This part joins a humanoid's waist drive to its hips. Everything above the waist hangs on it. Datum: the vertical drive axis at the output face; x left, y back, z up, in mm.

- Drive: mounting face at z −11, 104 across, with eight M4 threads on a 97 circle, screwed from above. A 90 bearing ring stands 2 above that face. The 78 output turns inside it.
- The waist turns above z 0.
- Hip plate, 8 thick: bears on a face at y 81, with M6 holes at (x, z) = (±9, −13), (±9, −89), (0, −31), (0, −71).
- Hips: each turns on its roll drive beside the keel, 80 across about (x, z) = (±60, −51), from y 64 back to the hip plate.
- Cover: four M3 from below at z −53, (x, y) = (±33, −54), (±46, 36).
- Inertial unit: two M3 from below at z −97, (±10, 58).
- Peak moments: 439 N m in pitch, 351 in roll, 160 in yaw.
- Indoors; 40 a year.

All the load enters on a ring and leaves through one narrow face behind it. I mill both from a single block of 7075-T6, so no joint lies between them.

An 8 mm top plate clamps the bearing ring in a 2 mm recess. It closes the top of a drum, 50 mm high in all, that surrounds the drive. Three arc pockets, open from below, leave a 4 mm sleeve inside, a 3.5 mm rim outside and 4 mm of the top plate above them. The lands between them hold the cover's threads.

A solid keel, 32 mm wide and 27.5 mm deep, runs down the back to z −97. Its outer screw rows are 76 mm apart, so the pitch moment pulls 439 / 0.076 = 5.8 kN on a pair, or 2.9 kN on each M6. The screws have 12 mm of thread, twice their diameter.

In roll, friction alone would not hold this face. The six screws' distances from its middle add up to 0.196 m, so at a friction of 0.15 the 351 N m asks 11.9 kN of each. A torque wrench makes sure of about 10.6 kN on an M6 of class 12.9, which holds 312 N m: 39 too few. So two hardened 6 mm dowels are pressed 8 mm deep into reamed holes in the keel, at (x, z) = (0, −13) and (0, −89). Even without friction each would take 351 / 0.076 = 4.6 kN: 163 MPa of shear in the dowel and 96 MPa on the wall of its hole, which hardened steel and 7075-T6 bear. I ask the hip plate's designer for their mates: two 6 mm holes at the same places, reamed through the plate in the keel's jig so that they line up. The dowels are 16 mm long and end flush with the plate. The inertial unit hangs under the keel's foot.

Top and bottom are milled in two clampings; the keel's holes are drilled and reamed in a jig.

The model, in CadQuery:

```python
"""Pelvis frame. Here z counts from the floor: the brief's datum lies at z 1045."""

import math
import cadquery as cq

PILOT = 0.1  # spigots that only locate
SNUG = 0.02  # hardened pins in their seats
LEAD = 0.4  # lead-in chamfer
PITCH = {3: 0.5, 6: 1.0}


def belt(plane, wheels):
    """A closed outline that runs anticlockwise round circles (u, v, radius); it passes those of negative radius on their other side."""
    leaves, meets = [], []
    for (u0, v0, r0), (u1, v1, r1) in zip(wheels, wheels[1:] + wheels[:1]):
        out = math.atan2(v1 - v0, u1 - u0) - math.acos((r0 - r1) / math.hypot(u1 - u0, v1 - v0))
        leaves.append(((u0 + r0 * math.cos(out), v0 + r0 * math.sin(out)), out))
        meets.append(((u1 + r1 * math.cos(out), v1 + r1 * math.sin(out)), out))
    path = plane.moveTo(*meets[-1][0])
    for k, (u, v, r) in enumerate(wheels):
        (start, a0), (end, a1) = meets[k - 1], leaves[k]
        if k:
            path = path.lineTo(*start)
        middle = a0 + math.copysign((math.copysign(1, r) * (a1 - a0)) % math.tau, r) / 2
        path = path.threePointArc((u + r * math.cos(middle), v + r * math.sin(middle)), end)
    return path.close()


def polar(r, angle):
    return r * math.cos(math.radians(angle)), r * math.sin(math.radians(angle))


def slot_arc(plane, r, width, start, sweep):
    """A slot with round ends along an arc about the origin."""
    inner, outer = r - width / 2, r + width / 2
    end, middle = start + sweep, start + sweep / 2
    tip, over = math.hypot(r, width / 2), math.degrees(math.atan(width / 2 / r))
    return (
        plane.moveTo(*polar(inner, start))
        .threePointArc(polar(inner, middle), polar(inner, end))
        .threePointArc(polar(tip, end + over), polar(outer, end))
        .threePointArc(polar(outer, middle), polar(outer, start))
        .threePointArc(polar(tip, start - over), polar(inner, start))
        .close()
    )


def turned(corners):
    """A solid of revolution about z, from corners (d, z)."""
    return cq.Workplane("XZ").polyline([(d / 2, z) for d, z in corners]).close().revolve(360, (0, 0, 0), (0, 1, 0))


def drilled(plane, points, tool):
    """Copies of a cutter at points on a plane, along its normal."""
    shape = tool.val()
    return plane.pushPoints(points).eachpoint(lambda place: shape.moved(place), True)


def tapped(d, depth):
    """A cutter for a blind tapped hole with a run-out and a drill point."""
    pitch = PITCH[d]
    core, end = d - pitch, depth + 1.5 * pitch
    return turned([(0, -0.01), (d, -0.01), (d, end), (core, end), (core, end + 1.6 * pitch), (0, end + 1.6 * pitch + 0.182 * core)])


def reamed(d, depth):
    """A cutter for a blind reamed hole, with the drill's run-out and point under it."""
    core = round(d - 0.2, 1)
    return turned([(0, -0.01), (d, -0.01), (d, depth), (core, depth), (core, depth + 0.6), (0, depth + 0.6 + 0.182 * core)])


# large drive
DRIVE_OD = 104
BEARING_OUTER = 90
OPENING = 81  # link's bore round the flange
MOUNT_PCD, MOUNT_COUNT = 97, 8
BEARING_TOP = -9  # output bearing's front
DRIVE_FACE = -11  # housing's face

HIP_Z = 994
WAIST_Z = 1045  # a large drive: its bearing takes the 439 N m of the waist's pitch with a static safety of 2
DRUM_R, DRUM_BOTTOM, DRUM_BACK = 75, 992, 60
KEEL_HALF, KEEL_BOTTOM = 16, 948  # block behind the drum
HIP_FRAME_FRONT = 81
KEEL_SCREWS = [(-9, 38), (9, 38), (0, 20), (0, -20), (-9, -38), (9, -38)]
KEEL_DOWEL, KEEL_DOWEL_IN = 6, 8  # dowels to the hip plate, and how far they reach into the keel
KEEL_DOWELS = [(0, 38), (0, -38)]  # they take the roll moment that friction can't
PELVIS_COVER_SCREWS = [(s * x, y) for s in (1, -1) for x, y in ((33, -54), (46, 36))]
KEEL_FRONT = 53.5
IMU_SCREWS = [(x, KEEL_FRONT + 4.5) for x in (-10, 10)]

top = WAIST_Z - 3
lugs = [(s * u, s * v, r) for s in (1, -1) for u, v, r in ((0, 0, DRUM_R + 2), (84, -13.5, -6.5), (78, 0, 6), (84, 13.5, -6.5))]  # the drum's flange

drum_plane = cq.Workplane("XY", origin=(0, 0, DRUM_BOTTOM))
keel_plane = cq.Workplane("XY", origin=(0, 0, KEEL_BOTTOM))
hip_plane = cq.Workplane("XZ", origin=(0, HIP_FRAME_FRONT, HIP_Z))

keel_size = (2 * KEEL_HALF, HIP_FRAME_FRONT - KEEL_FRONT)
keel_middle = (0, (KEEL_FRONT + HIP_FRAME_FRONT) / 2)
behind = cq.Workplane("XY").box(200, 40, 100, centered=(True, False, False)).translate((0, DRUM_BACK, DRUM_BOTTOM - 10))

# drum and keel, with the inside corners round as a cutter leaves them
frame = (
    drum_plane.circle(DRUM_R).extrude(top - DRUM_BOTTOM)
    .cut(behind)
    .union(drum_plane.center(*keel_middle).rect(*keel_size).extrude(top - DRUM_BOTTOM))
    .edges(cq.selectors.BoxSelector((-KEEL_HALF - 1, DRUM_BACK - 1, DRUM_BOTTOM), (KEEL_HALF + 1, DRUM_BACK + 1, top)))
    .fillet(6.5)
)
frame = frame.union(belt(drum_plane, lugs).extrude(9).cut(behind))
frame = frame.union(keel_plane.center(*keel_middle).rect(*keel_size).extrude(DRUM_BOTTOM - KEEL_BOTTOM))

# the drive's sleeve, its bearing's recess and the opening round its flange
sleeve, recess = DRIVE_OD + 1, BEARING_OUTER + PILOT
frame = frame.cut(
    turned([
        (0, -60),
        (sleeve, -60),
        (sleeve, DRIVE_FACE),
        (recess + 2 * LEAD, DRIVE_FACE),
        (recess, DRIVE_FACE + LEAD),
        (recess, BEARING_TOP),
        (OPENING, BEARING_TOP),
        (OPENING, -2.9),
        (0, -2.9),
    ]).translate((0, 0, WAIST_Z))
)

# pockets between the drive's sleeve and the rim
for start, sweep in ((-44, 68), (156, 68), (-107, 34)):
    frame = frame.cut(slot_arc(drum_plane, 64, 15, start, sweep).extrude(top - 4 - DRUM_BOTTOM))

# the drive's screws
frame = (
    frame.copyWorkplane(cq.Workplane("XY", origin=(0, 0, top)))
    .polarArray(MOUNT_PCD / 2, 180 / MOUNT_COUNT, 360, MOUNT_COUNT)
    .cboreHole(4.5, 7.6, 4.2)
)

frame = frame.cut(drilled(hip_plane, KEEL_SCREWS, tapped(6, 12)))
frame = frame.cut(drilled(drum_plane, PELVIS_COVER_SCREWS, tapped(3, 7)))
frame = frame.cut(drilled(keel_plane, IMU_SCREWS, tapped(3, 6)))
frame = frame.cut(drilled(hip_plane, KEEL_DOWELS, reamed(KEEL_DOWEL - SNUG, KEEL_DOWEL_IN)))

result = frame
```
